- Carries the left spring pod of a walking exoskeleton on the waist belt.
- Datum: the hip axis at the pod's seam; angles run from straight back toward up.
- Pod: flat seat 50 mm across, 10 mm inboard. It has a 13 mm pilot and a 4 mm peg (R18, 62°), both 2 mm high, and M3 threads at R18, at 2°, 122° and 242°. A driver must reach a screw 12.8 mm back and 28.3 up.
- Belt: webbing 38 × 1.5 mm, its middle 47 mm up. One ply carries load; a loose tail lies outside it and must stay free to pull.
- The belt pad turns inward from the pod's plane by 46° to the front and 29° to the rear. These lines meet 5 mm forward and 20 inboard, rounded R75.
- Goes on from above, comes off without tools, and slides along the webbing.
- Load: 3.3 N m about the hip axis at each stride, 3.3 million times. Sweat.
- 10,000 a year.

Webbing resists a torque only at a distance, so I make a V whose arms follow the belt, with a clip at each end. The clips stand 134 mm apart and see 3.3/0.134 = 25 N each. Glass-filled nylon suits this: stiff in the 3.5 mm arms, yet able to spring in a tongue 13 mm wide and 2.4 mm thick.

Behind each arm hang a jaw and that tongue. Facing ribs leave 1.0 mm for the 1.5 mm ply. Squeeze alone should not have to hold against lifting, so two square-topped hooks latch under the webbing. Ramps below them spring the tongue aside on the way down, and a finger frees it. The tail runs in its own passage between arm and jaw.

The pod sits on a hollow boss with 3.5 mm walls, which avoids a thick lump that would sink. The windowed head that joins clip to arm hangs on a neck rounded R2.5. The mould needs two slides.

The part in CadQuery (millimetres):

```python
"""Left bracket."""

import math
import cadquery as cq

RIB_DRAFT = 0.6
LEAD_IN = 0.4
MOULDED_PLAY = 0.25  # between pieces that are moulded or cast
SCREW_HOLE = 3.4
POD_PITCH = 28  # degrees by which the pod's long axis slopes down to the rear; PEG_ANGLE, MOUNT_ANGLES and COVER_SCREWS are given from that axis
BRACKET_T, BRACKET_EDGE_R = 3.5, 0.7
BRACKET_CORNER, BRACKET_R = (-8, -1), 45
FRONT_ARM, REAR_ARM = 46, 29  # degrees inward from the pod's plane
REAR_ARM_EXTRA = 12
ARM_EDGE = [(15, -41, 24), (58, 27, 35), (91, 44, 3), (91, 84, 3), (70, 84, 8), (70, 68, 6), (21, 42, 5)]  # along the arm, height, corner radius
BRACKET_CREST = (2, 47, 40)
WINDOW_R, WINDOW_NECK_R = 0.8, 2.5  # the larger one rounds the neck by which the clip's head hangs on the arm
WINDOWS = [[(70, 38, WINDOW_R), (77.3, 41.5, WINDOW_R), (77.3, 66, WINDOW_R), (70, 66, WINDOW_NECK_R)],
           [(79.2, 43, WINDOW_R), (86.5, 46.5, WINDOW_R), (86.5, 66, WINDOW_R), (79.2, 66, WINDOW_R)]]
HEAD_EDGE = [(71, 66.8, 0.5), (90, 66.8, 0.5), (90, 84, 2), (71, 84, 7)]  # the clip's head, which rolls over toward the belt
HEAD_ROLL_R, HEAD_ROLL_FROM, HEAD_FLOOR = 9, 76, 2.5
HEAD_POCKET = [(73, 69, 0.8), (86.5, 69, 0.8), (86.5, 82, 0.8), (73, 82, 5.5)]
HEAD_BAR, HEAD_BAR_DEPTH = [(72, 76, 0.3), (87.5, 76, 0.3), (87.5, 77.6, 0.3), (72, 77.6, 0.3)], 3  # across the pocket
LEDGE = [(88, 43.6, 0.5), (90.5, 45, 0.5), (90.5, 48.5, 0.5), (88, 48.5, 0.5)]  # on the arm's tip; it reaches only as far as the belt's tail
JAW_DEPTH, JAW_FACE, TONGUE_FACE, CLIP_BACK = 6.4, 9.2, 11.8, 14.2  # under the arm's outer face
TONGUE_FROM, TONGUE_TO, JAW_SIDE, CLIP_FOOT = 73, 86, 0.8, 21
CLIP_RIBS, CLIP_BITE = (76, 82), 0.5  # two pairs of ribs face each other and bite alike from top to bottom
HOOK_W, HOOK_GAP, HOOK_NOSE, HOOK_CHEEK = 3.2, 1.8, 1.2, 3.6  # the jaw's two hooks latch under the webbing and past the tongue, which a finger lifts to free it
BOSS_D, BOSS_FLARE = 50, 3
MOUNT_R, MOUNT_ANGLES = 18, (30, 150, 270)
ACCESS_D = 5  # lets a driver reach the cover's upper screw
WEB_W, WEB_T, WEB_HEIGHT = 38, 1.5, 47  # height of its middle over the hip axis
WEB_DEPTH, WEB_TAIL_DEPTH = (JAW_FACE + TONGUE_FACE) / 2, JAW_DEPTH - WEB_T / 2 - 0.05  # of the two plies' middles under the bracket's outer face
SEAT_Z, PILOT_D, PILOT_H = -10, 13, 2  # where the base lies on the bracket
PEG_R, PEG_ANGLE, PEG_D = 18, 90, 4  # carries the hip's torque into the bracket
COVER_SCREWS = [(-2, 31), (44, -18), (58, 13.6), (58, -13.6)]


def sin(degrees):
    return math.sin(math.radians(degrees))


def cos(degrees):
    return math.cos(math.radians(degrees))


def tan(degrees):
    return math.tan(math.radians(degrees))


def polar(length, degrees):
    return cq.Vector(length * cos(degrees), length * sin(degrees), 0)


def bearing(way):
    return math.degrees(math.atan2(way.y, way.x))


def meet(a, a_heading, b, b_heading):
    """Where two lines cross."""
    return a + polar((b - a).cross(polar(1, b_heading)).z / sin(b_heading - a_heading), a_heading)


def outline(corners, z):
    """The level wire through corners (x, y, radius)."""
    points = [cq.Vector(x, y, z) for x, y, _ in corners]
    arcs = []
    for before, point, after, (_, _, r) in zip(points[-1:] + points, points, points[1:] + points[:1], corners):
        u, v = (before - point).normalized(), (after - point).normalized()
        half = math.degrees(u.getAngle(v)) / 2
        cut = r / tan(half)
        arcs.append((point + u * cut, point + (u + v).normalized() * (r / sin(half) - r), point + v * cut))
    edges = []
    for arc, following in zip(arcs, arcs[1:] + arcs[:1]):
        edges += [cq.Edge.makeThreePointArc(*arc), cq.Edge.makeLine(arc[2], following[0])]
    return cq.Wire.assembleEdges(edges)


def cone(d, start, end, draft=RIB_DRAFT):
    """A post or hole along z that is d across at the end and widens toward the start."""
    wide = d / 2 + abs(end - start) * tan(draft)
    radii = (wide, d / 2) if end > start else (d / 2, wide)
    return cq.Workplane(obj=cq.Solid.makeCone(*radii, abs(end - start), pnt=cq.Vector(0, 0, min(start, end))))


def lead_in(d, z, size=LEAD_IN):
    """Chamfers a hole of diameter d that opens upward at this height."""
    return cq.Workplane(obj=cq.Solid.makeCone(d / 2, d / 2 + 2 * size, 2 * size, pnt=cq.Vector(0, 0, z - size)))


def inset(corners, by):
    """The corners of an outline whose sides lie so much further in."""
    points = [cq.Vector(x, y, 0) for x, y, _ in corners]
    sides = list(zip(points[-1:] + points, points))
    inward = math.copysign(90, sum(a.cross(b).z for a, b in sides))
    lines = [(a + polar(by, bearing(b - a) + inward), bearing(b - a)) for a, b in sides]
    crossings = [meet(*a, *b) for a, b in zip(lines, lines[1:] + lines[:1])]
    return [(p.x, p.y, r) for p, (_, _, r) in zip(crossings, corners)]


def drafted(corners, start, end, draft=RIB_DRAFT):
    """A prism along z that has these corners at the start and narrows toward the end."""
    narrow = inset(corners, abs(end - start) * tan(draft))
    return cq.Workplane(obj=cq.Solid.makeLoft([outline(corners, start), outline(narrow, end)], True))


BRACKET_ARMS = ((-1, FRONT_ARM, 0), (1, REAR_ARM, REAR_ARM_EXTRA))  # the way back, angle, extra length


def on_arm(arm, corners):
    """Corners given along one of the bracket's arms, as seen along the hip axis."""
    back, angle, extra = arm
    return [(BRACKET_CORNER[0] + back * (run + extra) * cos(angle), *rest) for run, *rest in corners]


BRACKET_REACH = 240
BRACKET_MIDDLE = 90 + (FRONT_ARM - REAR_ARM) / 2  # the way from the bend's centre to the V's corner
BRACKET_CENTRE = cq.Vector(*BRACKET_CORNER, 0) - polar(BRACKET_R / cos((FRONT_ARM + REAR_ARM) / 2), BRACKET_MIDDLE)


def bracket_line(depth):
    """The V so deep under its outer face: front end, the bend's start, middle and end, rear end."""
    start, middle, end = (BRACKET_CENTRE + polar(BRACKET_R - depth, way) for way in (90 + FRONT_ARM, BRACKET_MIDDLE, 90 - REAR_ARM))
    line = (start + polar(BRACKET_REACH, 180 + FRONT_ARM), start, middle, end, end + polar(BRACKET_REACH, -REAR_ARM))
    return [(p.x, p.y) for p in line]


def bracket_layer(outer, inner):
    """All that lies between two depths under the V's outer face."""
    front, start, middle, end, rear = bracket_line(outer)
    inner_front, inner_start, inner_middle, inner_end, inner_rear = bracket_line(inner)
    return (
        cq.Workplane("XZ", origin=(0, BRACKET_REACH, 0))
        .moveTo(*front)
        .lineTo(*start)
        .threePointArc(middle, end)
        .lineTo(*rear)
        .lineTo(*inner_rear)
        .lineTo(*inner_end)
        .threePointArc(inner_middle, inner_start)
        .lineTo(*inner_front)
        .close()
        .extrude(2 * BRACKET_REACH)
    )


def arm_level(arm, run, depth=0):
    """z so far along an arm and so deep under the V's outer face."""
    return BRACKET_CORNER[1] - (run + arm[2]) * sin(arm[1]) - depth / cos(arm[1])


GAP_TOP, HOOK_TOP = (WEB_HEIGHT + up * (WEB_W / 2 + 0.4) for up in (1, -1))
JAW_FROM, JAW_TO, CHEEK_TOP = TONGUE_FROM - JAW_SIDE, TONGUE_TO + JAW_SIDE, HOOK_TOP + HOOK_CHEEK
HOOKS_FROM, HOOKS_TO = TONGUE_FROM - HOOK_GAP - HOOK_W, TONGUE_TO + HOOK_GAP + HOOK_W
JAW_EDGE = [(HOOKS_FROM, CLIP_FOOT, 1), (HOOKS_TO, CLIP_FOOT, 1), (HOOKS_TO, CHEEK_TOP, 1.5), (JAW_TO, CHEEK_TOP, 0.5),
            (JAW_TO, GAP_TOP + 2, 0.5), (JAW_FROM, GAP_TOP + 2, 0.5), (JAW_FROM, CHEEK_TOP, 0.5), (HOOKS_FROM, CHEEK_TOP, 1.5)]


def arm_section(arm, height, corners):
    """A level outline through corners that lie so far along an arm and so deep."""
    points = [cq.Vector(on_arm(arm, [(run,)])[0][0], height, arm_level(arm, run, depth)) for run, depth in corners]
    return cq.Wire.makePolygon(points, close=True)


def arm_block(arm, corners, outer, inner, draft=RIB_DRAFT):
    """All within an outline on an arm and between two depths; it narrows inward, or with a negative draft widens."""
    runs = [run for run, *_ in corners]
    top, bottom = arm_level(arm, min(runs), outer) + 1, arm_level(arm, max(runs), inner) - 1
    return drafted(on_arm(arm, corners), top, bottom, draft).intersect(bracket_layer(outer, inner))


def clip_room(arm, near, far, levels):
    """A room between two places along an arm, through levels of height, outer and inner depth; its sides draw apart downward."""
    sections = []
    for height, outer, inner in levels:
        grow = (levels[0][0] - height) * tan(RIB_DRAFT)
        sections.append(arm_section(arm, height, [(far + grow, outer), (near - grow, outer), (near - grow, inner), (far + grow, inner)]))
    return cq.Workplane(obj=cq.Solid.makeLoft(sections, True))


def drawn_down(top, outer, inner, length):
    """The two levels of a room that is open below and widens that way."""
    grow = length * tan(RIB_DRAFT)
    return [(top, outer, inner), (top - length, outer - grow, inner + grow)]


def tail_passage(arm, outer=BRACKET_T - 0.05, length=50):
    """The room between an arm and its jaw."""
    return clip_room(arm, JAW_FROM - 0.2, JAW_TO + 0.2, drawn_down(GAP_TOP, outer, JAW_DEPTH, length))


def before_hooks(arm, length=15):
    """The same room where it widens, before the jaw's foot."""
    top = CHEEK_TOP + 0.2
    return clip_room(arm, HOOKS_FROM - 0.2, HOOKS_TO + 0.2, drawn_down(top, 1, JAW_DEPTH + (GAP_TOP - top) * tan(RIB_DRAFT), length))


def clip_gap(arm, length=50):
    """The room between jaw and tongue. Their faces have draft, and the crests of their ribs none."""
    sections, half = [], (WEB_T - CLIP_BITE) / 2
    for height, jaw, tongue in drawn_down(GAP_TOP, JAW_FACE, TONGUE_FACE, length):
        near, far = JAW_FROM - 0.2 - (JAW_FACE - jaw), JAW_TO + 0.2 + (JAW_FACE - jaw)
        faces = [[(near, face), *((run + along, depth) for run in CLIP_RIBS for along, depth in ((-1.4, face), (-0.4, crest), (0.4, crest), (1.4, face))), (far, face)]
                 for face, crest in ((jaw, WEB_DEPTH - half), (tongue, WEB_DEPTH + half))]
        sections.append(arm_section(arm, height, faces[0] + faces[1][::-1]))
    return cq.Workplane(obj=cq.Solid.makeLoft(sections, True))


def clip_mouth(arm):
    """The funnel between the feet of jaw and tongue, which leads the webbing in."""
    return clip_room(arm, TONGUE_FROM - 0.3, TONGUE_TO + 0.3, [(HOOK_TOP, WEB_DEPTH - 0.4, WEB_DEPTH + 0.4), (CLIP_FOOT - 1, JAW_FACE - 0.7, CLIP_BACK - 0.7)])


def clip_legs(arm):
    """Jaw and tongue. Each hook is square on top, and has a ramp below that springs the tongue aside as the clip is pushed down over the webbing."""
    legs = arm_block(arm, JAW_EDGE, BRACKET_T - 1, CLIP_BACK)
    for side, out in ((TONGUE_FROM, -1), (TONGUE_TO, 1)):
        hook, past = side + out * HOOK_GAP, side + out * (HOOK_GAP + HOOK_W + 1)
        beside = [(side, GAP_TOP + 3), (side, CLIP_FOOT - 2), (hook, CLIP_FOOT - 2), (hook, HOOK_TOP), (past, HOOK_TOP), (past, GAP_TOP + 3)]
        legs = legs.cut(arm_block(arm, [(*p, 0.3) for p in beside], JAW_FACE, CLIP_BACK + 1, -RIB_DRAFT))
        ramp = [(HOOK_TOP - HOOK_NOSE + 0.1, CLIP_BACK + 0.1, CLIP_BACK + 1), (CLIP_FOOT - 0.5, JAW_FACE - 0.2, CLIP_BACK + 1)]
        legs = legs.cut(clip_room(arm, *sorted((hook - out * HOOK_GAP / 3, past)), ramp))
    for room in (tail_passage(arm, outer=1), before_hooks(arm), clip_gap(arm), clip_mouth(arm)):
        legs = legs.cut(room)
    return legs


def head_roll(arm):
    """All that lies outside the round in which the clip's head rolls over."""
    back, angle, _ = arm
    r, top = HEAD_ROLL_R, HEAD_ROLL_FROM + 2 * HEAD_ROLL_R
    # x runs inward from the arm's outer face, y up
    plane = cq.Plane(
        origin=(BRACKET_CORNER[0], 0, BRACKET_CORNER[1]),
        xDir=(-back * sin(angle), 0, -cos(angle)),
        normal=(cos(angle), 0, -back * sin(angle)),
    )
    a, middle, b = ((r - r * cos(turn) - 0.02, HEAD_ROLL_FROM + r * sin(turn)) for turn in (0, 45, 85))
    return (
        cq.Workplane(plane)
        .moveTo(*a)
        .threePointArc(middle, b)
        .lineTo(r, top)
        .lineTo(-2, top)
        .lineTo(-2, HEAD_ROLL_FROM)
        .close()
        .extrude(back * BRACKET_REACH / 2)
    )


def bracket_window(arm, corners, depth):
    """A window in an arm's outer face, so deep."""
    return arm_block(arm, corners, -1, depth)


def access_hole():
    """In line with the cover's upper screw."""
    return cone(ACCESS_D, 2 * SEAT_Z, 0).translate((*COVER_SCREWS[0], 0)).rotate((0, 0, 0), (0, 0, 1), -POD_PITCH)


def make_left_bracket():
    front, rear = BRACKET_ARMS
    bracket = drafted(on_arm(front, ARM_EDGE) + [BRACKET_CREST] + on_arm(rear, ARM_EDGE)[::-1], -80, 0)
    bracket = bracket.intersect(bracket_layer(0, BRACKET_T))
    # the edges between the upright walls and the V's two faces
    bracket = (
        bracket.faces()
        .filter(lambda f: abs(f.normalAt().z) < 0.1)
        .edges()
        .filter(lambda e: abs(e.tangentAt(0.5).z) < 0.9)
        .fillet(BRACKET_EDGE_R)
    )
    for arm in BRACKET_ARMS:
        bracket = (
            bracket.union(clip_legs(arm))
            .cut(tail_passage(arm))
            .union(arm_block(arm, HEAD_EDGE, BRACKET_T - 1, CLIP_BACK))
            .union(arm_block(arm, LEDGE, BRACKET_T - 1, WEB_TAIL_DEPTH - WEB_T / 2 - 0.05))
            .cut(head_roll(arm))
        )
        for window in WINDOWS:
            bracket = bracket.cut(bracket_window(arm, window, BRACKET_T + 0.5))
        bar = arm_block(arm, HEAD_BAR, HEAD_BAR_DEPTH, CLIP_BACK, -RIB_DRAFT)
        bracket = bracket.cut(arm_block(arm, HEAD_POCKET, -1, CLIP_BACK - HEAD_FLOOR).cut(bar))
    # the hollow boss that carries the pod
    boss = cone(BOSS_D, SEAT_Z - 25, SEAT_Z, BOSS_FLARE)
    bracket = (
        bracket.union(boss.cut(bracket_layer(BRACKET_T / 2, 40)))
        .cut(cone(BOSS_D - 2 * BRACKET_T, SEAT_Z - 30, SEAT_Z - BRACKET_T, BOSS_FLARE))
        .cut(cone(PILOT_D + MOULDED_PLAY, SEAT_Z, SEAT_Z - PILOT_H - MOULDED_PLAY))
        .cut(lead_in(PILOT_D + MOULDED_PLAY, SEAT_Z))
        .cut(cone(PEG_D + MOULDED_PLAY, SEAT_Z, SEAT_Z - PILOT_H - MOULDED_PLAY).translate(polar(PEG_R, PEG_ANGLE - POD_PITCH)))
    )
    for angle in MOUNT_ANGLES:
        bracket = bracket.cut(cone(SCREW_HOLE, SEAT_Z, SEAT_Z - BRACKET_T).translate(polar(MOUNT_R, angle - POD_PITCH)))
    return bracket.cut(access_hole())


result = make_left_bracket()
```
